A technician frees a battery pack by sliding this button 2.8 mm sideways with one finger, against a spring that rises to 5.4 N. It fastens to a sliding bolt 3.4 mm thick through a hole 3.2 mm wide and 3.4 mm high, and has to go on from outside after the bolt is in place. With the hole's centre on the bolt's front face as datum, the pack's end face lies 1.4 mm forward, and its window is 6.4 mm high and runs from 4.3 mm behind to 6.3 mm ahead in the direction of release; the window's leading edge must end the stroke. Plastics are V-0, and 30,000 are needed a year.

The window sets the length: a leading edge 3.5 mm from the centre meets the window's edge after 6.3 − 3.5 = 2.8 mm. The body is therefore 7 mm long, and 4.8 mm high to run clear.

For the finger, the face rises in a shallow hollow from flush to a crest 1.8 mm proud, with seven small ridges across it. A sunk arrow shows the direction, and blue sets the button off from a dark case.

Two barbed prongs snap through the bolt, so no tool or second fastener is needed. Each is 1.05 mm thick and closes by 0.25 mm over 3.5 mm, a strain of about 3%. That is acceptable once, but should be tested.

It is injection-moulded in PC-ABS V0 and parted across the middle, so that ridges and barbs lie along the pull. The arrow does not: its square walls, 0.2 mm deep, stand across the pull, and the solid crest behind them shrinks by only about 0.02 mm, so the steel would gouge it on opening. The mould therefore needs a small slide that forms the arrow and draws forward, off the crest, as the halves part; an angle pin does that, and the button is ejected only after it.

The model, in FreeCAD:

```python
"""Latch button. Its origin is the middle of the face that sits on the bolt."""

import FreeCAD as App
import Part
from FreeCAD import Vector

LENGTH = 172
PLAY = 0.1
END = LENGTH / 2
RUN = 0.2
BUTTON_L, BUTTON_H, BUTTON_OUT, CREST_L, RIDGES, RIDGE_R = 7, 4.8, 1.8, 2.8, 7, 0.2
ARROW, ARROW_DEPTH = 1.8, 0.2
BOLT_T = 3.4
BOLT_Y = -82.9
SOCKET_W, SOCKET_H, PRONG_GAP, PRONG_BARB, PRONG_HEAD = 3.2, 3.4, 1, 0.3, 1.1

flush = -END - (BOLT_Y - BOLT_T / 2)
bottom = -BUTTON_H / 2
toe = Vector(-BUTTON_L / 2, flush, bottom)
crest = Vector(BUTTON_L / 2 - CREST_L, flush - BUTTON_OUT, bottom)

chord = crest - toe
middle = (toe + crest) * 0.5 + Vector(-chord.y, chord.x, 0) * (0.4 / chord.Length)
ramp = Part.Arc(toe, middle, crest).toShape()
ridges = [
    ramp.valueAt(ramp.getParameterByLength(ramp.Length * (k + 0.6) / (RIDGES + 0.4)))
    for k in range(RIDGES)
]
chamfer = 0.4
outline = Part.makePolygon([
    crest,
    Vector(BUTTON_L / 2 - chamfer, crest.y, bottom),
    Vector(BUTTON_L / 2, crest.y + chamfer, bottom),
    Vector(BUTTON_L / 2, 0, bottom),
    Vector(-BUTTON_L / 2, 0, bottom),
    toe,
])
button = Part.Face(Part.Wire([ramp] + outline.Edges)).extrude(Vector(0, 0, BUTTON_H))
button = button.multiFuse([Part.makeCylinder(RIDGE_R, BUTTON_H, p) for p in ridges])

# a sunk arrow on the crest points the way
tail = crest.x + 0.3
arrow = Part.Face(Part.makePolygon([
    Vector(tail, crest.y, -ARROW / 2),
    Vector(tail + ARROW, crest.y, 0),
    Vector(tail, crest.y, ARROW / 2),
    Vector(tail, crest.y, -ARROW / 2),
])).extrude(Vector(0, ARROW_DEPTH, 0))
button = button.cut(arrow)

# two prongs snap through the bolt
x, neck = (SOCKET_W - PLAY) / 2, BOLT_T + PLAY
prong_h = SOCKET_H - RUN
points = [
    (PRONG_GAP / 2, 0), (x, 0), (x, neck), (x + PRONG_BARB, neck), (x + PRONG_BARB, neck + RUN),
    (x, neck + PRONG_HEAD), (PRONG_GAP / 2, neck + PRONG_HEAD), (PRONG_GAP / 2, 0),
]
prong = Part.Face(
    Part.makePolygon([Vector(px, py, -prong_h / 2) for px, py in points])
).extrude(Vector(0, 0, prong_h))
button = button.multiFuse([prong, prong.mirror(Vector(0, 0, 0), Vector(1, 0, 0))])

result = button.removeSplitter()
Part.show(result)
```
